Above the waveguide, a short coaxial line holds the microwave probe and ends in a short circuit. Your part is its outer conductor with the closed end. Datum: the upper face of the boss on the guide, on the probe's axis, z up.

The boss is aluminium, with a 40 mm bore, a recess 44 mm wide and 2.5 deep, and four M4 threads on a 58 mm circle. The guide's inner wall lies at z -10. The short circuit belongs about half a wave above that wall; at 2.45 GHz the wave is 122.4 mm long.

The probe is a silver-plated copper rod, 16 mm thick, with an M16x1 thread. It screws through the closed end, which sets its depth, and a lock nut seats at z 64.4. With its water union it weighs 0.6 kg. The line carries up to 6 kW in dry air. 12 a year.

The part has to carry current, hold a long probe straight and let it be screwed up and down. Brass conducts well, and its thread does not seize on the plated copper as aluminium could.

The 40 mm bore continues the boss's bore and ends 50.4 mm above the face. With the 10 mm below, the short circuit lies 60.4 mm from the guide's wall, close to half a wave (61.2). The remaining 14 mm up to the lock nut are solid and give the probe 14 turns of thread.

Pilot, bore and thread are turned in one chucking, so the probe stands central. The pilot, 43.92 x 2 mm, leaves 0.5 mm under it in the recess, so the flange closes on the boss and current can cross. The flange is 68 x 5 mm: the 7 mm screw heads clear the 48 mm tube by 1.5 mm and stay as far inside the rim.

The model, in OpenSCAD:

```openscad
// Upper coax.

$fn = 96;
eps = 0.01;

CLEAR_4 = 4.5;  // clearance hole for M4
GUIDE_Z = 1583;
GUIDE_B = 43.18;
GUIDE_WALL = 2;
GUIDE_H = GUIDE_B + 2 * GUIDE_WALL;
COAX_D = 48;
COAX_BORE = 40;
COAX_TOP = 1679;
COAX_FLANGE_D = 68;
COAX_FLANGE = 5;
BOSS_T = 8;
BOSS_FACE = GUIDE_H / 2 + BOSS_T;
UPPER_COAX_L = COAX_TOP - GUIDE_Z - BOSS_FACE;
COAX_SCREWS_D = 58;
COAX_SCREWS = 4;
COAX_PILOT = 44;
COAX_PILOT_L = 2;
PROBE_D = 16;
PROBE_THREAD = 14;

module disc(d, z0, z1) {
    translate([0, 0, z0])
        cylinder(d = d, h = z1 - z0);
}

module coax_tube(length) {
    difference() {
        union() {
            disc(COAX_FLANGE_D, 0, COAX_FLANGE);
            disc(COAX_D, 0, length);
            disc(COAX_PILOT - 0.08, -COAX_PILOT_L, eps);
        }
        for (k = [0 : COAX_SCREWS - 1])
            rotate([0, 0, 45 + 360 * k / COAX_SCREWS])
                translate([COAX_SCREWS_D / 2, 0, 0])
                    disc(CLEAR_4, -eps, COAX_FLANGE + eps);
    }
}

difference() {
    coax_tube(UPPER_COAX_L);
    disc(COAX_BORE, -COAX_PILOT_L - eps, UPPER_COAX_L - PROBE_THREAD);
    disc(PROBE_D, 0, UPPER_COAX_L + eps);
}
```
